Under a robot's turret plate a worm wheel turns in grease, and a pan must close the space round it. Datum is the wheel's axis at the plate's underside, y toward the worm: the wheel is 130 mm across and its nut ends 61 mm down; a gear block 67 mm deep fills y 40 to 120 and is itself bored 132 mm round the wheel; 13 mm screw heads stand on the block's lower face at x ±56, y 47 and 113; a 30 mm shaft leaves downward to 81 mm and needs a 30 x 47 x 7 seal; the plate has M5 threads at 78 mm radius, at 15°, 165° and 270° from x. It carries no load but the grease; 20 a year.

This is a thin round pot with one side open to the gear block, a seal seat and three ears. Milling it would turn most of a billet into chips, and a mould makes no sense for 20 a year, so it is printed in PA12 powder, which stands grease.

The pot is 132 mm inside, in line with the block's bore and 1 mm clear of the wheel. Wall and floor are 3 mm. From y 40 on the wall is cut away to the block's full depth, while the floor runs on and laps over the block's lower face. Two 14 mm holes break into the floor's edge to let the nearer screw heads through. There the lap shrinks from 3 mm to 0.1 mm, less than a print's error, and grease could creep out. So the pan goes on with a bead of sealant along its whole joint with the block, which also fills the 0.5 mm between these two heads and their holes. The bead must be cut, and laid anew, whenever the pan comes off.

A boss of 55 mm under the floor holds the seal in a 47 mm seat, 7 mm deep, with a lip behind it and a 34 mm hole for the shaft. Printed at 47 mm, the seat could come out 0.3 mm off, and the seal needs H8, which is 0.04 mm: so it is drawn and printed at 46 mm, and bored to 47 H8. The ears are 6 mm thick, with 5.5 mm holes for the M5 screws.

CAD program (CadQuery, mm):

```python
"""Grease pan. It closes round the turret's worm wheel, against the worm block and the turret plate.

z = 0 is the plate's underside, and z runs down from it: the pan is drawn upside down.
"""

from math import cos, radians, sin
import cadquery as cq


def polar(r, angle, about=(0, 0)):
    return about[0] + r * cos(radians(angle)), about[1] + r * sin(radians(angle))


def corners(x, y, about=(0, 0)):
    return [(about[0] + i * x, about[1] + j * y) for i in (-1, 1) for j in (-1, 1)]


CLEARANCE = {3: 3.4, 4: 4.5, 5: 5.5, 6: 6.6, 8: 9, 10: 11}
BIG_WORM = (4, 30, 80, 5.7, 32, 26)
BLOCK_H = 67
BLOCK_SCREWS = corners(56, 33, (0, BIG_WORM[2]))
WHEEL_ROOM = 66
PAN_WALL, GREASE_PAN_SCREW_R, GREASE_PAN_SCREW_ANGLES = 3, 78, (15, 165, 270)
GREASE_PAN_SCREWS = [polar(GREASE_PAN_SCREW_R, a) for a in GREASE_PAN_SCREW_ANGLES]


base = cq.Workplane("XY")
top = cq.Workplane("XY", origin=(0, 0, BLOCK_H))

piece = base.circle(WHEEL_ROOM + PAN_WALL).extrude(BLOCK_H + PAN_WALL)
piece = piece.union(top.circle(55 / 2).extrude(9))
for angle in GREASE_PAN_SCREW_ANGLES:
    lug = (
        cq.Workplane("XY")
        .pushPoints([polar(GREASE_PAN_SCREW_R / 2, angle)])
        .slot2D(GREASE_PAN_SCREW_R + 16, 16, angle)
        .extrude(6)
    )
    piece = piece.union(lug)

piece = piece.cut(cq.Workplane("XY").circle(WHEEL_ROOM).extrude(BLOCK_H))
piece = piece.cut(cq.Workplane("XY").center(0, BIG_WORM[2]).rect(200, 80).extrude(BLOCK_H))

# the seal's seat, printed 1 mm small and then bored to 47 H8
piece = piece.cut(cq.Workplane("XY", origin=(0, 0, BLOCK_H + 2)).circle(46 / 2).extrude(7))
piece = piece.cut(cq.Workplane("XY", origin=(0, 0, BLOCK_H)).circle(34 / 2).extrude(9))
piece = piece.cut(cq.Workplane("XY").pushPoints(GREASE_PAN_SCREWS).circle(CLEARANCE[5] / 2).extrude(6))
# they leave hardly any lap on the block: sealant closes the joint
piece = piece.cut(
    cq.Workplane("XY", origin=(0, 0, BLOCK_H)).pushPoints(BLOCK_SCREWS).circle(14 / 2).extrude(PAN_WALL)
)

result = piece
```
